Inside a 25 mm air cylinder bore, this piece turns air pressure into push on a 9.97 mm rod. Its front face is the datum; the cap behind it must end by 7.6 mm.

It carries a bought seal 25 x 18 x 2.4, a guide ring 2.5 mm wide behind it, a magnet ring 20 x 14 x 1.5 that switches outside the bore must sense, and an O-ring 10 x 1 that seals the rod. The rod enters from the front. An M5 screw from behind clamps cap, piston and rod with 4 kN. The cap has a 13.8 mm hub that bears on the piston inside the magnet, a 20.15 mm pilot, and a rim 24.5 mm across from 6.8 mm on.

A bumper strikes the front face between 12.5 and 19.5 mm diameter with 1.9 kN; another pushes on the cap with 1.8 kN. Metal mustn't touch the bore. Yearly need: 3,000.

The magnet has to be sensed through this piece, so it can't be plain steel. Aluminium 6061-T6 turned from bar is light and holds the fine lands.

To save length, the magnet and guide ring share one stretch. A skirt of 22.1 mm outside and 20.2 mm inside carries the ring on it and the magnet within it. The skirt ends at 6.7 mm, 0.1 mm short of the cap's rim, so the screw's clamp goes through the hub and not through this thin wall.

The seal's groove is 2.5 mm wide with an 18 mm root, between lands of 0.8 mm. The lands are 24.5 mm across, 0.25 mm clear of the bore.

The rod's seat is 3.2 mm deep and leaves a 0.9 mm floor. The floor is squeezed between rod end and hub. With the rear bumper's 1,800 N on top of the clamp, 5,800 N over about 44 mm² is 132 MPa, well within the alloy. The O-ring's groove, 11.6 mm across, squeezes its cord by about 18 %.

CAD program (OpenSCAD, mm):

```openscad
// Piston. Front face at z = 0. The seal lies in the groove, the guide ring on the skirt, and the magnet inside the skirt.

$fn = 96;

STROKE = 30;
DEAD_L = 39;                    // ISO 21287 body length at no stroke
BODY_L = DEAD_L + STROKE;
FRONT_T = 13;
REAR_T = 11;
BARREL_L = BODY_L - FRONT_T - REAR_T;
LEAD = 0.3;                     // lead-in chamfers
EDGE = 0.2;                     // broken edges
SPIGOT_L = 2.5;
GLAND_W = 1.3;
BUMPER_PROUD = 1.2;
ROD = 10;
PISTON_D = 24.5;
PISTON_L = BARREL_L - STROKE - 2 * (SPIGOT_L + BUMPER_PROUD);   // with the cap
LAND = 0.8;
SEAL_ROOT_D = 18;               // groove for a piston seal 25 x 18
SEAL_GROOVE_W = 2.5;
SKIRT_AT = 2 * LAND + SEAL_GROOVE_W;
CAP_GAP = 0.1;                  // at the skirt, so that the screw clamps the cap's hub
SKIRT_END = PISTON_L - LAND - CAP_GAP;
GUIDE_ROOT_D = 22.1;            // the skirt bears the guide ring over its width
MAGNET_D = 20;
POCKET_D = MAGNET_D + 0.2;
ROD_SEAT_DEPTH = 3.2;
ROD_GLAND_D = 11.6;             // for an O-ring 10 x 1 round the rod
ROD_GLAND_AT = 1.1;
PISTON_HOLE = 5.3;

// Half section of a round piece from [diameter, z] corners, to be revolved about Z.
module half_section(points) {
    polygon([for (p = points) [p[0] / 2, p[1]]]);
}

seal_end = LAND + SEAL_GROOVE_W;
gland = ROD_GLAND_AT + GLAND_W;
corners = [
    [ROD + 2 * LEAD, 0], [PISTON_D - 2 * LEAD, 0], [PISTON_D, LEAD],
    [PISTON_D, LAND], [SEAL_ROOT_D, LAND], [SEAL_ROOT_D, seal_end], [PISTON_D, seal_end],
    [PISTON_D, SKIRT_AT], [GUIDE_ROOT_D, SKIRT_AT], [GUIDE_ROOT_D, SKIRT_END - EDGE], [GUIDE_ROOT_D - 2 * EDGE, SKIRT_END],
    [POCKET_D + 2 * LEAD, SKIRT_END], [POCKET_D, SKIRT_END - LEAD], [POCKET_D, SKIRT_AT], [PISTON_HOLE, SKIRT_AT],
    [PISTON_HOLE, ROD_SEAT_DEPTH], [ROD, ROD_SEAT_DEPTH],
    [ROD, gland], [ROD_GLAND_D, gland], [ROD_GLAND_D, ROD_GLAND_AT], [ROD, ROD_GLAND_AT], [ROD, LEAD]
];

rotate_extrude()
    half_section([for (c = corners) [c[0], -c[1]]]);
```
